A survey camera looks down through a glass disc in an aircraft's belly hatch; this part holds the glass and keeps it clean. Datum is the hatch's outer surface at the window's centre. The hatch is 1.5 mm thick, rises gently to both sides, falls toward the tail by about 1.3 mm in 100 mm and has a 72 mm hole. The glass is 65 mm across and 2 mm thick. The lens ends 7.5 mm above datum, is 58 mm across with a 46 mm front opening, and moves a little on rubber mounts. Exhaust oil creeps aft along the belly in flight. Once landed, the aircraft stands on skids with flat ground 9 mm below datum. Two hatch stiffeners stand 43 mm to each side of the centre. Sixty a year.

Oil that creeps along the belly would run straight over a flush window, so the glass needs a raised edge round it. The bezel passes through the hatch and ends 3 mm below the belly, still 6 mm off the ground. The glass sits inside that lip, level with the belly.

The body is 71.4 mm across, 0.3 mm clear of the hole all round. The glass drops in from above into a 65.6 mm recess and is bonded to a ledge with a 60 mm opening, wider than the lens's own. The top ends 5 mm above the belly, which leaves the moving lens 2.5 mm.

An 82 mm flange is bonded to the hatch's inside and misses the stiffeners by 2 mm. Its lower face follows the curved hatch while its top is flat, so it is about 1.7 mm thick at the sides, 2.8 mm in front and 3.8 mm at the rear. Printing in PA12 makes that fitted face without a mould, which 60 a year would not repay.

The part in build123d (millimetres):

```python
"""Window bezel. Its flange is bonded to the inside of the payload hatch.

The datum, on the hatch's outer surface at the window's centre, lies at x = 0, y = 1018, z = -143.5; y runs aft and z up.
"""

import math
from bisect import bisect
from collections import namedtuple
from functools import cache
from build123d import *

RIM = 0.09  # each half skin stops this short of its parting plane
PLAY = 0.2  # three times this is the play on the diameter, of the body in its hole and of the glass in its recess
Layup = namedtuple("Layup", "thickness outside inside core")
SHELL_LAYUP = Layup(1.5, "carbon twill 200 g/m2", "carbon 160 g/m2 at 45 degrees", 1)  # the fuselage's; only its thickness counts here, and the hatch has the same
SHELL = SHELL_LAYUP.thickness
RIDGE = 2  # degrees by which deck and belly fall from the seam: the draft
BILGE = 4.5  # fullness of the lower corners
HULL = ((96, 87, -44, 45, 4.5), (114, 97, -55, 53, 4.5), (140, 103, -68, 62, 4.5), (200, 110, -94, 81, 4.5),
        (312, 121, -122, 106, 4.5), (420, 129, -129, 126, 5), (590, 135, -134, 157, 5.5), (700, 135, -137, 173, 7),
        (800, 135, -139, 179, 7.5), (920, 135, -142, 174, 7.5), (1060, 135, -144, 161, 7), (1230, 134, -146, 149, 6),
        (1400, 130, -140, 135, 5.5), (1600, 118, -100, 114, 5), (1800, 101, -52, 87, 4.5), (1930, 86, -22, 65, 4.5),
        (1970, 75, -11, 56, 4.5), (2000, 50, 4, 41, 4.5))
TAIL_ROUND_Y = 1930
TAPE_BED = 0.15
CAMERA_Y = 1018
LENS_HOLE = 72
WINDOW_D = 65
WINDOW_Z = -143.5
WINDOW_LIP = 3


def flipped(v):
    return Vector(-v.X, v.Y, v.Z)


def polar(r, angle):
    return r * math.cos(math.radians(angle)), r * math.sin(math.radians(angle))


def tan(angle):
    return math.tan(math.radians(angle))


def steps(a, b, count):
    return [a + (b - a) * k / count for k in range(count + 1)]


def rod(d, z0, z1, place=Location()):
    return place * Solid.make_cylinder(d / 2, z1 - z0, Plane.XY.offset(z0))


def curve(points):
    return Edge.make_spline([Vector(p) for p in points], parameters=list(range(len(points))))


@cache
def hull_row(y):
    """Half width, belly, deck and fullness at y, on curves that never overshoot the rows."""
    k = min(max(bisect([r[0] for r in HULL], y) - 1, 0), len(HULL) - 2)

    def slope(j, i):
        p, q = ((HULL[n + 1][i] - HULL[n][i]) / (HULL[n + 1][0] - HULL[n][0]) for n in (max(j - 1, 0), min(j, len(HULL) - 2)))
        return 2 * p * q / (p + q) if p * q > 0 else 0

    h = HULL[k + 1][0] - HULL[k][0]
    t = (y - HULL[k][0]) / h
    return [(1 - t) ** 2 * ((1 + 2 * t) * HULL[k][i] + t * h * slope(k, i))
            + t * t * ((3 - 2 * t) * HULL[k + 1][i] + (t - 1) * h * slope(k + 1, i)) for i in range(1, 5)]


def hull_skin(y, angle):
    half, low, high, full = hull_row(y)
    c, s = polar(1, angle)
    power = full if s > 0 else BILGE
    r = (abs(c) ** power + abs(s) ** power) ** (-1 / power)
    return Vector(half * r * c, y, (low + high) / 2 + r * s * ((high - low) / 2 - half * r * c * tan(RIDGE)))


@cache
def hull_normal(y, angle):
    return (hull_skin(y + 1, angle) - hull_skin(y - 1, angle)).cross(hull_skin(y, angle + 0.1) - hull_skin(y, angle - 0.1)).normalized()


def under_hull(y, angle, depth):
    """That deep under the skin, in the plane of the section at y."""
    normal = hull_normal(y, angle)
    way = Vector(normal.X * (abs(angle) < 90), 0, normal.Z)
    return hull_skin(y, angle) - way * (depth / way.dot(normal))


def hull_points(y, depth, seam=0):
    """The left half of the section at y, that deep under the skin, from belly to deck."""
    return [under_hull(y, angle, depth) + Vector(seam * (abs(angle) == 90), 0, 0) for angle in steps(-90, 90, 36)]


@cache
def hull(y0, y1, depth=0, half=False):
    wires, end = [], min(y1, TAIL_ROUND_Y)
    stations = steps(y0, end, max(round((end - y0) / 30), min(round((end - y0) / 9), 20), 2))
    for y in stations + [y1 - (y1 - end) * share for share in (0.64, 0.36, 0.15, 0)] * (y1 > end):
        points = hull_points(y, depth, RIM * half)
        wires.append(Wire([curve(points), Edge.make_line(points[-1], points[0]) if half else curve([flipped(p) for p in points[::-1]])]))
    return Solid.make_loft(wires)


centre, flange, top = Pos(0, CAMERA_Y), LENS_HOLE + 10, WINDOW_Z + 5
with BuildPart() as part:
    add(rod(flange, WINDOW_Z, top, centre))
    add(hull(CAMERA_Y - flange, CAMERA_Y + flange, SHELL + TAPE_BED), mode=Mode.INTERSECT)
    add(rod(LENS_HOLE - 3 * PLAY, WINDOW_Z - WINDOW_LIP, top, centre))
    add([rod(WINDOW_D + 3 * PLAY, WINDOW_Z, top, centre), rod(WINDOW_D - 5, WINDOW_Z - WINDOW_LIP, top, centre)], mode=Mode.SUBTRACT)

result = part.part
```
